Two of these make a propeller that turns clockwise seen from above and lifts 2 N at 4,900 rpm in hover and 5 N at 7,700 rpm. Each swings freely on a 3 mm steel pin, 9.5 mm from the shaft, in a 3.6 mm gap between two hub plates, whose middle block begins 5.7 mm from the pin. The tip may reach 118 mm from the shaft before it nears the next propeller, and for packing both blades fold back side by side over the motor, which is 27 mm across and whose top lies 5 mm below the middle of the gap. They hit grass now and then, and 60,000 are needed a year.

The blade must be stiff, light and alike from piece to piece, so it is moulded in PA6 with 30% glass and gated at the eye, away from the thin tip.

It reaches 103 mm from the pin, which makes a 225 mm propeller. The chord is widest, 23 mm, at 27 mm from the pin. The blade's angle falls from about 18° there to 8° at the tip, since the tip moves faster. Thickness falls from 2.8 mm at the root to 0.9 mm.

The eye is 9.2 mm across and 3.4 mm high, so it turns freely in the gap and passes the middle block by 1.1 mm. The trailing edge dips only 2.6 mm at 12 mm from the pin and reaches 5.4 mm only at 17 mm. By then it is outside the motor's edge, so the folded blades clear the motor.

The part in FreeCAD (millimetres):

```python
"""Blade CW."""

import FreeCAD as App
import Part
from FreeCAD import Vector

RIVET_D = 3
EYE_D, EYE_H = 9.2, 3.4
BLADE = [  # from the pivot: station, leading and trailing edge, their heights, thickness in the middle and at the edges
    (2, 3.6, -3.6, 0, 0, 2.8, 2.4), (7, 4.2, -4.4, 0.3, -0.5, 2.4, 1.7), (12, 7.5, -8, 1.2, -2.6, 2.1, 1), (17, 9.6, -12.6, 1.9, -5.4, 2, 0.8),
    (27, 9.9, -13.4, 2.4, -5.4, 1.9, 0.7), (47, 8.7, -12.5, 2.4, -3.8, 1.6, 0.7), (72, 6.5, -9.7, 2.2, -1.4, 1.3, 0.7), (92, 4.2, -6, 2, 0.2, 1.1, 0.7), (100, 3.1, -3.9, 1.9, 0.9, 1, 0.7), (103, 1.7, -1.9, 1.7, 1.2, 0.9, 0.7)]


def turned(profile):
    """The profile (r, z) revolved about z."""
    points = [Vector(r, 0, z) for r, z in profile]
    return Part.Face(Part.makePolygon(points + points[:1])).revolve(Vector(0, 0, 0), Vector(0, 0, 1), 360)


def between(rows, x):
    """The row at x, on smooth curves through the rows that never overshoot them."""
    x = min(max(x, rows[0][0]), rows[-1][0])
    k = min(sum(row[0] <= x for row in rows), len(rows) - 1) - 1
    rate = lambda i, c: (rows[i + 1][c] - rows[i][c]) / (rows[i + 1][0] - rows[i][0])

    def slope(i, c):
        p, q = rate(max(i - 1, 0), c), rate(min(i, len(rows) - 2), c)
        return 2 * p * q / (p + q) if p * q > 0 else 0

    h = rows[k + 1][0] - rows[k][0]
    t = (x - rows[k][0]) / h
    return [(1 + 2 * t) * (1 - t) ** 2 * rows[k][c] + t * (1 - t) ** 2 * h * slope(k, c) + t * t * (3 - 2 * t) * rows[k + 1][c] + t * t * (t - 1) * h * slope(k + 1, c) for c in range(1, len(rows[0]))]


def spline(points):
    curve = Part.BSplineCurve()
    curve.interpolate(Points=points, Parameters=[float(i) for i in range(len(points))])
    return curve.toShape()


def closed(upper, lower):
    """A wire of two curves through points, with lines closing the gaps between them."""
    return Part.Wire([
        spline(upper),
        Part.makeLine(upper[-1], lower[0]),
        spline(lower),
        Part.makeLine(lower[-1], upper[0]),
    ])


def blade_sections():
    """Each station's camber line, from leading to trailing edge, with half the thickness at its three points."""
    first, last = BLADE[0][0], BLADE[-1][0]
    for i in range(35):
        s = first + (last - first) * i / 34
        lead, trail, z_lead, z_trail, thick, edge = between(BLADE, s)
        camber = 0.055 * max(lead - trail - 8, 0)
        yield s, [(lead, z_lead, edge / 2), ((lead + trail) / 2, (z_lead + z_trail) / 2 + camber, thick / 2), (trail, z_trail, edge / 2)]


def make_blade_ccw():
    sections = [closed([Vector(s, y, z + t) for y, z, t in line], [Vector(s, y, z - t) for y, z, t in line[::-1]]) for s, line in blade_sections()]
    blade = Part.makeLoft(sections, True, False, False, 8)
    eye = turned([(0, -EYE_H / 2), (EYE_D / 2 - 0.1, -EYE_H / 2), (EYE_D / 2, 0), (EYE_D / 2 - 0.1, EYE_H / 2), (0, EYE_H / 2)])
    hole = Part.makeCylinder(RIVET_D / 2 + 0.1, 2 * EYE_H, Vector(0, 0, -EYE_H))
    return blade.fuse(eye).removeSplitter().cut(hole)


result = make_blade_ccw().mirror(Vector(0, 0, 0), Vector(0, 1, 0))
Part.show(result)
```
